Closing the back of an 80 mm square servo motor to IP55, this cover protects the encoder; 3,000 are needed a year. With x toward the lead, y up and depth taken rearward from the bracket's face, it goes over a 70 mm round pad 2 high, onto a gasket squeezed to 0.4, and is held by M3 screws at (35, 20), (-20, 35), (-35, -20) and (20, -35), whose heads may not stand proud. Inside are a 61 mm circuit board and screw heads reaching 15.7 deep; a 6 mm lead leaves on x at depth 9.9 through a rubber bush under a clamp with two M3 at y = ±14, after its plug, 8.1 mm across corners, has been passed through; and 11.8 mm washers must pass along the corners on a 90 circle.

It is a thin closed box with a shaped outline, wanted by the thousand, so it is die-cast in A380. Only the rim and the lead's side are milled, then the holes drilled.

- The hollow is 70.4 mm across, to go over the pad. It is 16 mm deep, which leaves 0.7 mm behind the board's screws.
- Bays along the four sides thin the metal to 2.5 mm at the rim, and to 2 mm on the lead's side. The bay on the lead's side is cut short, to leave metal for the clamp's threads.
- The roof is 2 mm thick. Outside faces have 1° of draft and inside ones 2.5°.
- Draft would tilt the bush's seat, so that side is milled flat at 39.5 mm from the axis.
- The lead's hole is 9 mm, since the 8.1 mm plug goes through it.
- Screw recesses are 3.5 mm deep, against 2.9 mm of head and washer.
- The corners are hollowed at R6.5 for the washers that pass there.

CAD program (build123d, mm):

```python
"""Encoder cover.

Z = 0 is the rim, which lies on the gasket 0.4 behind the bracket's face; depth runs toward -Z. The far side is the lead's, at +X.
"""

import math
from build123d import *

DRILL_POINT = 140
PITCH = {2.5: 0.45, 3: 0.5, 4: 0.7, 5: 0.8, 6: 1, 10: 1}  # M10 is the fine thread
CLEARANCE = {2.5: 2.9, 3: 3.4, 4: 4.5, 5: 5.5, 6: 7}
OUTSIDE_DRAFT, INSIDE_DRAFT = 1, 2.5
SQUARE = 80
MOTOR_PCD = 90
FLUTE_RADIUS, FLUTE_EDGE = 6.5, 2
EAR = (35, 20)  # place of a cover screw; the other three follow at quarter turns
FLANGE_LENGTH = 11
FRAME_LENGTH = 51
BRACKET_LENGTH = 6
COVER_LENGTH, COVER_EDGE, COVER_RECESS, COVER_RECESS_RADIUS = 18, 1.5, 3.5, 4
GASKET_GAP = 0.4
COVER_BORE = 70.4
COVER_FLAT = 39.5
COVER_WALL = 2.5
COVER_TOP = 2
BRACKET_PAD = 2
BOARD = 1.6
POST_HEIGHT = 10
SOCKET = (4.1, 9.5, 4.25)
SIGNAL_HOLE = 9
CLAMP_SCREWS = 28
CLAMP_THREAD = 4.3  # blind, so that no water passes the bush
FRAME_X = -FLANGE_LENGTH - FRAME_LENGTH
BRACKET_BACK_X = FRAME_X - BRACKET_LENGTH
COVER_X = BRACKET_BACK_X - GASKET_GAP
BASE_X = BRACKET_BACK_X - BRACKET_PAD
ENCODER_BOARD_X = BASE_X - POST_HEIGHT - BOARD
SIGNAL_X = ENCODER_BOARD_X + BOARD + SOCKET[2] / 2


def polar(radius, angle):
    return radius * math.cos(math.radians(angle)), radius * math.sin(math.radians(angle))


def circle_of(pcd, angles):
    return [polar(pcd / 2, angle) for angle in angles]


def pinwheel(x, y):
    return [(x, y), (-y, x), (-x, -y), (y, -x)]


CORNER_ANGLES = range(45, 360, 90)
MOTOR_HOLES = circle_of(MOTOR_PCD, CORNER_ANGLES)
COVER_HOLES = pinwheel(*EAR)


def chamfered(corners):
    """The corners of a closed outline, each broken one replaced by two."""
    points = []
    for before, (d, z, *size), after in zip([corners[-1], *corners], corners, [*corners[1:], corners[0]]):
        if not any(size):
            points.append((d, z))
            continue
        for other in (before, after):
            share = abs(size[0]) / math.hypot((other[0] - d) / 2, other[1] - z)
            points.append((d + (other[0] - d) * share, z + (other[1] - z) * share))
    return points


def closed(outside, inside=None):
    return chamfered([*outside, *(inside[::-1] if inside else [(0, outside[-1][1]), (0, outside[0][1])])])


def half_section(outside, inside=None):
    rounded = [corner for corner in outside if sum(corner[2:]) < 0]
    with BuildSketch(Plane.XZ) as section:
        Polygon(*[(d / 2, z) for d, z in closed([corner[:2] if corner in rounded else corner for corner in outside], inside)], align=None)
        for d, z, radius in rounded:
            fillet(section.vertices().sort_by_distance((d / 2, z))[0], -radius)
    return section.sketch


def fluted_square(flute=FLUTE_RADIUS):
    """The motor's section: a square whose corners are hollowed round the mounting screws."""
    with BuildSketch() as outline:
        Rectangle(SQUARE, SQUARE)
        with PolarLocations(MOTOR_PCD / 2 + (SQUARE / 4 - flute) * math.sqrt(2), 4, 45, rotate=False):
            RectangleRounded(SQUARE / 2, SQUARE / 2, flute, mode=Mode.SUBTRACT)
        fillet(outline.vertices().filter_by(lambda corner: max(abs(corner.X), abs(corner.Y)) > SQUARE / 2 - 0.01), FLUTE_EDGE)
    return outline.sketch


def drill_depth(size, thread):
    return thread + 2.5 * PITCH[size]


def drill_tip(d):
    return d / 2 / math.tan(math.radians(DRILL_POINT / 2))


def tapped_hole(size, thread):
    """A blind tapped hole from z = 0 down, with the tap drill's run-on and point."""
    core, depth = size - PITCH[size], drill_depth(size, thread)
    with BuildPart() as hole:
        revolve(half_section([(core, -depth), (core, -thread), (size, -thread), (size, 0)], [(0, -depth - drill_tip(core)), (0, 0)]))
    return hole.part


def far_side(x, z, y=0):
    """A face on the far side; its own x runs along the piece's Y."""
    return Plane((x, y, z), x_dir=(0, 1, 0), z_dir=(1, 0, 0))


def cover_hollow():
    """The cover's inside at its rim: a round bore with a bay along each side, cut short on the far one, which carries the lead clamp."""
    reach = SQUARE / 2 - COVER_WALL
    start, end = -MOTOR_HOLES[0][0] + FLUTE_RADIUS + COVER_WALL, EAR[1] - COVER_RECESS_RADIUS - COVER_WALL
    with BuildSketch() as hollow:
        Circle(COVER_BORE / 2)
        for turn in (0, 90, 180, 270):
            stop = end if turn else -CLAMP_SCREWS / 2 - 3
            with Locations(Rot(Z=turn) * Pos(reach / 2, (start + stop) / 2)):
                RectangleRounded(reach, stop - start, 2)
    return hollow.sketch


def cover_body():
    """The encoder cover before its flat and holes."""
    with BuildPart() as body:
        extrude(fluted_square(), amount=-COVER_LENGTH, taper=OUTSIDE_DRAFT)
        fillet(body.faces().sort_by(Axis.Z)[0].edges(), COVER_EDGE)
        with BuildSketch(Plane.XY.offset(COVER_RECESS - COVER_LENGTH)):
            for turn in (0, 90, 180, 270):
                with Locations(Rot(Z=turn) * Pos(EAR[0] - COVER_RECESS_RADIUS, EAR[1] - COVER_RECESS_RADIUS)):
                    RectangleRounded(SQUARE / 4, SQUARE / 4, COVER_RECESS_RADIUS, align=Align.MIN)
        extrude(amount=-COVER_RECESS, taper=-INSIDE_DRAFT, mode=Mode.SUBTRACT)
        extrude(cover_hollow(), amount=COVER_TOP - COVER_LENGTH, taper=INSIDE_DRAFT, mode=Mode.SUBTRACT)
        fillet(body.edges().filter_by_position(Axis.Z, COVER_TOP - COVER_LENGTH - 0.01, COVER_TOP - COVER_LENGTH + 0.01), 0.8)
    return body.part


with BuildPart() as cover:
    add(cover_body())
    split(bisect_by=Plane.YZ.offset(COVER_FLAT), keep=Keep.BOTTOM)
    with Locations(*COVER_HOLES):
        Hole(CLEARANCE[3] / 2)
    with Locations(far_side(COVER_FLAT, SIGNAL_X - COVER_X)):
        Hole(SIGNAL_HOLE / 2, SQUARE / 4)
        with GridLocations(CLAMP_SCREWS, 0, 2, 1):
            add(tapped_hole(3, CLAMP_THREAD), mode=Mode.SUBTRACT)

result = cover.part
```
